A battery is changed in the field through the top of a survey aircraft's nose. The part wanted closes that opening. Datum: y aft from the nose, z up from the belly, mm.

- The opening's lower edge is at z = 114, from y = 62 to 229. Its front edge leans forward to y = 44 at z = 133, its rear edge back to y = 292 at z = 185. Lower corners have radius 25.
- The outside continues the body: half width 86, 103, 110 and 110, crown at 148, 167, 179 and 185, at y = 70, 130, 200 and 280.
- In front, a tongue 30 x 55 x 3, sloped 27.5°, is glued underneath and hooks under the body. Its upper face starts at y = 42, z = 117 and rises aft.
- Behind, a sprung bolt 10 wide and 3 thick stands 3 ahead of y = 295, underside at z = 178.8. It catches a striker 35 wide, 12 high and 2 thick, bonded to this part.
- It opens without tools, by fingers at the rear corners.
- Dry weather, strong sun; 3,000 a year.

The opening widens upward, so the hatch goes in tongue first, swings down and rests on the lower edge. That shape also draws from a two-part mould: the core forms the inside and all the seams, which face downward. The rear end of the tongue's bed stands upright at y = 94. Cut square to the tongue's slope, it would lean forward as it rises, and its lower edge would reach about 3.4 mm under the core and hold it. Foam keeps it light, with a 5 mm wall that follows the body.

The front and rear seams have 0.6 mm of play. At the front the foam is left solid above the tongue's slope, which gives the tongue a flat bed for glue. At the rear a 35 mm wide lug reaches back to the latch. It is solid above z = 173, so the thin striker has a firm backing, with a recess 12 mm wide ahead of it for the bolt's nose. The lug's lower corners are cut back 4 mm over a height of 6 mm and guide it into place.

A dimple of 12 mm radius at each rear corner gives the fingers an edge to lift.

CAD program (CadQuery, mm):

```python
"""Hatch."""

import math
import cadquery as cq

GLUE = 0.1  # bond line round what lies in the foam
SEAM = 0.6  # gap round the hatch
FAR = 150  # reach of a cut that runs right out
POD = [(0, 11, 59, 81, 70, 2, 2), (8, 32, 48, 100, 73, 2.2, 2.3), (30, 61, 33, 124, 79, 2.4, 2.5), (70, 86, 16, 148, 86, 2.5, 2.5),
       (130, 103, 3, 167, 94, 2.5, 2.5), (200, 110, 0, 179, 100, 2.5, 2.4), (280, 110, 0, 185, 104, 2.5, 2.3), (360, 108, 1, 187, 106, 2.4, 2.3),
       (440, 104, 8, 190, 108, 2.4, 2.3), (520, 95, 24, 189, 110, 2.4, 2.3), (590, 80, 46, 179, 112, 2.3, 2.3), (650, 59, 67, 163, 112, 2.3, 2.3),
       (700, 38, 84, 146, 113, 2.2, 2.2), (735, 22, 94, 133, 113, 2, 2), (744, 16, 98, 128, 113, 2, 2)]
POD_WALL = 5
SILL_Z = 114  # the hatch's lower edge
HATCH_FRONT = (62, 44, 133)  # y at the sill; y and z on the crown
HATCH_REAR = (229, 292, 185)
HATCH_CORNER = 25
DIMPLE = (117, 232, 119, 12)  # finger dimple: centre and radius
LATCH_Y, LATCH_Z = 295, 186
LATCH_ROOF = 4
BOLT_NOSE = 10
STRIKER = (35, 2, 12)
LUG_Z, LUG_LEAD = 173, (4, 6)  # the underside of the hatch's lug, and the lead-in on each of its sides
TONGUE = (30, 55, 27.5)  # width, length, slope
LATCH_BOSS = (276, 338)


def block(x0, x1, y0, y1, z0, z1):
    return cq.Workplane("XY", origin=(x0, y0, z0)).box(x1 - x0, y1 - y0, z1 - z0, centered=False)


def even(rows, count):
    """Rows at even steps, on curves that pass through the given ones and never overshoot them."""
    steps = [math.hypot(b[0] - a[0], max(abs(v - u) for u, v in zip(a[1:4], b[1:4]))) for a, b in zip(rows, rows[1:])]
    rates = [[(v - u) / h for u, v in zip(a, b)] for a, b, h in zip(rows, rows[1:], steps)]
    slopes = [rates[0], *([2 * p * q / (p + q) if p * q > 0 else 0 for p, q in zip(a, b)] for a, b in zip(rates, rates[1:])), rates[-1]]
    out = []
    for i in range(count):
        s, k = i * sum(steps) / (count - 1), 0
        while k < len(steps) - 1 and s > steps[k]:
            s, k = s - steps[k], k + 1
        t, h = s / steps[k], steps[k]
        out.append([(1 + 2 * t) * (1 - t) ** 2 * a + t * (1 - t) ** 2 * h * p + t * t * (3 - 2 * t) * b + t * t * (t - 1) * h * q
                    for a, b, p, q in zip(rows[k], rows[k + 1], slopes[k], slopes[k + 1])])
    return out


def spindle(rows, count, grow=0.0, short=(0, 0)):
    """A smooth body along y through rounded sections, grown outward by grow, and so many sections short at its ends."""
    rows, rings = even(rows, count), []
    for k, (y, half, z0, z1, mid, above, below) in list(enumerate(rows))[short[0]:count - short[1]]:
        a, b = rows[max(k - 1, 0)], rows[min(k + 1, count - 1)]
        side, down, up = (grow * min(math.hypot(1, (b[i] - a[i]) / (b[0] - a[0])), 2) for i in (1, 2, 3))
        points = []
        for angle in range(210, 570, 15):
            c, s = math.cos(math.radians(angle)), math.sin(math.radians(angle))
            n, high = (above, z1 + up - mid) if s > 0 else (below, mid - z0 + down)
            r = (abs(c) ** n + abs(s) ** n) ** (-1 / n)
            points.append(cq.Vector((half + side) * r * c, y, mid + high * r * s))
        rings.append(cq.Wire.assembleEdges([cq.Edge.makeSpline(points, periodic=True, parameters=list(range(25)))]))
    return cq.Workplane(obj=cq.Solid.makeLoft(rings))


def cabin():
    """The room in the pod under the hatch, less the tongue's bed and the bosses round the latch and the dimples."""
    x, y, z, r = DIMPLE
    end, lean = TONGUE[1] + 4, FAR * math.tan(math.radians(TONGUE[2]))
    # the tongue's; its rear end stands upright, so that the hatch's core draws
    bed = (
        cq.Workplane("YZ")
        .polyline([(-FAR, 0), (end, 0), (end + lean, FAR), (-FAR, FAR)])
        .close()
        .extrude(FAR, both=True)
        .rotate((0, 0, 0), (1, 0, 0), TONGUE[2])
        .translate((0, 42, 117))
    )
    room = spindle(POD, 36, -POD_WALL, short=(1, 3)).cut(bed)
    room = room.cut(block(-FAR, FAR, *LATCH_BOSS, LUG_Z, 2 * FAR))
    for a, b in ((x - r - POD_WALL, FAR), (-FAR, -(x - r - POD_WALL))):
        room = room.cut(block(a, b, y - r - 4, y + r + 4, z - r - 3, z + 30))
    return room


def hatch_zone(gap):
    """All that lies above the sill between the hatch's seams, drawn in by gap."""
    (y0, y1, z1), (y2, y3, z3) = HATCH_FRONT, HATCH_REAR
    lean = lambda a, b, z, top: a + (b - a) * (top - SILL_Z) / (z - SILL_Z)
    top = z3 + 15
    seams = [(y0 + gap, SILL_Z), (y2 - gap, SILL_Z), (lean(y2, y3, z3, top) - gap, top), (lean(y0, y1, z1, top) + gap, top)]
    lug = STRIKER[0] / 2 + SEAM - gap
    return (
        cq.Workplane("YZ")
        .polyline(seams)
        .close()
        .extrude(FAR, both=True)
        .edges("|X")
        .edges("<Z")
        .fillet(HATCH_CORNER)
        .union(block(-lug, lug, y2, LATCH_Y - gap, z3 - 30, top))
    )


def hatch_form():
    form = spindle(POD, 36).intersect(hatch_zone(SEAM))
    x, y, z, r = DIMPLE
    dimple = cq.Workplane("XY", origin=(x, y, z)).sphere(r)
    return form.cut(dimple).cut(dimple.mirror("YZ"))


rear, half, (wide, high) = LATCH_Y - 0.4 - STRIKER[1], STRIKER[0] / 2 + GLUE, LUG_LEAD
lead = (
    cq.Workplane("XZ", origin=(0, LATCH_Y, 0))
    .polyline([(half - wide, LUG_Z - 1), (half, LUG_Z - 1), (half, LUG_Z + high), (half - wide, LUG_Z)])
    .close()
    .extrude(LATCH_Y - LATCH_BOSS[0])
)

hatch = (
    hatch_form()
    .cut(cabin())
    .cut(lead)
    .cut(lead.mirror("YZ"))
    .cut(block(-STRIKER[0], STRIKER[0], rear, LATCH_Y, SILL_Z, 2 * FAR))
    .cut(block(-BOLT_NOSE / 2 - 1, BOLT_NOSE / 2 + 1, rear - 2, LATCH_Y, SILL_Z, LATCH_Z - LATCH_ROOF))
)

result = hatch
```
